Levelling rods on a robot end in eyes that sit beside the lugs they are joined to. Each joint needs a pin fixed in the lug, with the rod's bearings on its overhanging end.

Datum: the lug's face on the rod's side; positive toward the rod.
- Lug: 50 mm thick, 35 mm H7 bore; the smallest seat on its back is 58 mm across
- On the overhang, in order: spacer 0 to 18 mm, two tapered roller bearings of 35 mm bore from 18 to 54, collar to 58, then an M35 × 1.5 locknut 11 mm wide
- The nut clamps the whole stack and must be tightened from the rod's side while the pin is held from the back
- Estimated peak load: 38 kN across the pin, midway between the bearings
- Indoors, dusty; the back stays visible
- Four per robot, 600 a year

The overhang decides the steel. The bearings' middle is 36 mm from the lug, so 38 kN bends the pin with 1.37 kN m. In a 35 mm section that is 325 MPa, and structural steel S355 yields at about 315 in a bar thick enough for the head. Heat-treated 42CrMo4 yields at about 650 MPa in this bar size.

The pin has a single diameter from lug to collar, 34.98 mm to h6, and no groove or step where the bending is highest. It slides through the lug and takes spacer, bearings and collar in turn. The thread begins at 54 mm, under the collar, and ends at 71, 2 mm beyond the nut.

At the back, an 8 mm thick head 84 mm across bears on the lug. Two 5 mm holes in it take a pin spanner, which holds the pin while the nut is tightened. Seat, shoulder and thread are turned in one chucking, so the nut pulls square. The exposed head is painted.

The model, in build123d:

```python
"""Rod pin."""

import math
from functools import cache
from typing import NamedTuple
from build123d import *

X, Y, Z = Vector(1, 0, 0), Vector(0, 1, 0), Vector(0, 0, 1)


def polar(radius, angle):
    return radius * math.cos(math.radians(angle)), radius * math.sin(math.radians(angle))


class Pivot(NamedTuple):
    """One size of passive pivot: tapered roller bearing with the room for its cage, locknut, spacer, lip seal with the lip that it stops on, cap and its screws, shim."""
    bore: float
    outside: float
    width: float
    cup: float
    cage: float
    nut_d: float
    nut_width: float
    nut_face: float
    pitch: float
    sleeve_d: float
    seal_d: float
    seal_width: float
    lip_d: float
    cap_d: float
    cap_flange: float
    cap_dome: float
    cap_height: float
    cap_spigot: float
    screw: float
    screw_length: float
    screws: int
    circle: float
    shim: tuple


SLIP = 0.02
EDGE_BREAK = 0.5  # depth of a countersink; this pin's holes have none
ROD_PIVOT = Pivot(35, 62, 18, 14, 4, 50, 11, 44, 1.5, 41, 55, 7, 48, 92, 6, 62, 21, 3, 5, 16, 4, 77, (54, 62))
SHAFT_HEAD = 8
LUG, LUG_GAP, EYE = 50, 5, 52  # widths at a rod's end
PIN_HEAD_D = 84


def facing(at, way):
    """A place whose z points along way."""
    return Plane(at, X if abs(Vector(way).X) < 0.9 else Y, way).location


def circle_of(place, diameter, count, start=0.0):
    return [place * Pos(*polar(diameter / 2, start + k * 360 / count)) for k in range(count)]


def half_section(points):
    """A sketch beside the z axis through (diameter, z) points."""
    return Face(Wire.make_polygon([(d / 2, 0, z) for d, z in points]))


def spun(points, place=Location()):
    return place * Solid.revolve(half_section(points), 360, Axis.Z)


class Drilling(NamedTuple):
    """A hole that goes in against its place's z. size: of the thread, if it has a length of thread, or of the reamer; sink: the diameter of its countersink."""
    place: Location
    d: float
    depth: float
    size: float = 0
    thread: float = 0
    point: float = 0.3
    sink: float = 0


def drilled(places, d, depth):
    return [Drilling(at, d, depth) for at in places]


def drill(holes):
    """Drills the holes into the part that is being built; threads are plain at their major diameter."""
    tools = []
    for hole in holes:
        wide = hole.thread or hole.depth - 0.5
        upper = [(hole.size, 1), (hole.size, -wide), (hole.d, -wide)] if hole.size else [(hole.d, 1)]
        if hole.sink:
            upper[:1] = [(hole.sink, 1), (hole.sink, 0), (upper[0][0], -EDGE_BREAK)]
        tools.append(spun([(0, 1), *upper, (hole.d, -hole.depth), (0, -hole.depth - hole.point * hole.d)], hole.place))
    add(tools, mode=Mode.SUBTRACT)


class Turned(NamedTuple):
    """A turned piece from z = start: outside and inside as steps of (diameter, up to z), a third number for a larger chamfer at a step's far end."""
    start: float
    outside: list
    inside: list = []
    edge: float = 1.0

    @property
    def end(self):
        return self.outside[-1][1]

    def contour(self, inner=False):
        """(diameter, z) from start to end, with every outside corner chamfered."""
        steps, way = (self.inside, -1) if inner else (self.outside, 1)
        points, z = [], self.start
        for k, (d, to, *large) in enumerate(steps):
            before = steps[k - 1][0] if k else None
            after = steps[k + 1][0] if k + 1 < len(steps) else None
            for level, other, along, size in ((z, before, 1, self.edge), (to, after, -1, large[0] if large else self.edge)):
                proud = d > 0 and (other is None or (d - other) * way > 2.5 * size)
                points += [(d - 2 * way * size, level), (d, level + along * size)][::along] if proud else [(d, level)]
            z = to
        return points

    def section(self):
        inside = self.contour(True) if self.inside else [(0, self.start), (0, self.end)]
        points = self.contour() + inside[::-1]
        if self.inside and 0 in (self.inside[0][0], self.inside[-1][0]):
            points = [p for k, p in enumerate(points) if p != points[k - 1]]
        return half_section(points)


def turned(shape, holes=()):
    with BuildPart() as part:
        revolve(shape.section(), Axis.Z)
        if holes:
            drill(holes)
    return part.part


def seat_and_thread(pivot, nut):
    """The steps of a shaft up to its end, for a locknut that bears at this level."""
    return [(pivot.bore - SLIP, nut - 4), (pivot.bore, nut + pivot.nut_width + 2, 1.5)]


def spanner_holes(level, way, circle):
    """For the pin spanner that holds a head while its nut is tightened."""
    return drilled(circle_of(facing((0, 0, level), way), circle, 2), 5, 5)


def shaft_holes(pivot, shape):
    return spanner_holes(shape.start, -Z, pivot.bore - 10)


ROD_SPACER = LUG_GAP + EYE - ROD_PIVOT.cap_spigot - 2 * ROD_PIVOT.width
ROD_NUT = ROD_SPACER + 2 * ROD_PIVOT.width + ROD_PIVOT.cage  # a collar keeps it off the cage
ROD_PIN = Turned(-LUG - SHAFT_HEAD, [(PIN_HEAD_D, -LUG), *seat_and_thread(ROD_PIVOT, ROD_NUT)])


@cache
def make_rod_pin():
    return turned(ROD_PIN, shaft_holes(ROD_PIVOT, ROD_PIN))


result = make_rod_pin()
```
